Rain must stay out of the sound openings in the flat roof of an ultrasonic array, and 40 kHz sound must pass both ways. Design the barrier that lies on that roof.

Measure from the roof's middle, in mm. The microphones have 3.1 mm mouths on a 4.3 mm grid, 12 across x and 32 along y, centred on (0, −11), with four places left blank. Four emitter mouths, 5 mm across, lie at x = ±8 and ±24, y = −85.4. The roof is flat over 74 × 189 mm, with corners of about 8 mm radius. An open acoustic cloth is stretched over the roof afterwards, so the barrier must not raise a visible step; the roof can be recessed by up to 0.3 mm for it.

It lives outdoors. There is one in each base, 5,000 a year.

Sound has to move the barrier, so it must be thin and light, yet hold water back. Waterproof acoustic ePTFE is the likeliest to do both, and a polyester scrim keeps so large a sheet from stretching when it is laid. It is 0.2 mm thick, within the recess allowed.

How much 40 kHz sound it passes is still open. At a quarter of water's density it weighs 50 g/m². A free sheet of that weight lets only about a fifteenth of the sound pressure through (2π × 40,000 × 0.05 ÷ (2 × 412) = 15), a loss of 24 dB. An echo crosses the sheet twice, out over the emitters and back over the microphones, so it would lose 48 dB. Held round small mouths it is stiffer, which can better or worsen this. Before any is ordered, the loss of the chosen grade must be measured over 3.1 and 5 mm mouths, and a lighter grade taken if the array can't spare it.

One sheet covers every opening. The mouths reach from y = −87.9 to 57.2 and to x = ±26.5. A sheet of 60 × 152 mm, centred on y = −15.5, leaves at least 3.3 mm of closed border for its adhesive. Between microphone mouths 1.2 mm of roof remains to hold it, so each mouth has its own small diaphragm. Separate patches would bring many more edges where water could creep in.

The corners have a 3 mm radius, because sharp ones lift first. The flat outline is cut on a steel-rule die.

CAD program (CadQuery, mm):

```python
"""Array membrane. Stuck to the roof round every mouth: sound has to pass, and rain runs off over the roof's edge. z = 0 at its underside."""

import cadquery as cq

MEMBRANE_T = 0.2
MEMBRANE_W, MEMBRANE_L, MEMBRANE_R, MEMBRANE_Y = 60, 152, 3, -15.5


membrane = (
    cq.Workplane("XY", origin=(0, MEMBRANE_Y, 0))
    .rect(MEMBRANE_W, MEMBRANE_L)
    .extrude(MEMBRANE_T)
    .edges("|Z")
    .fillet(MEMBRANE_R)
)

result = membrane
```
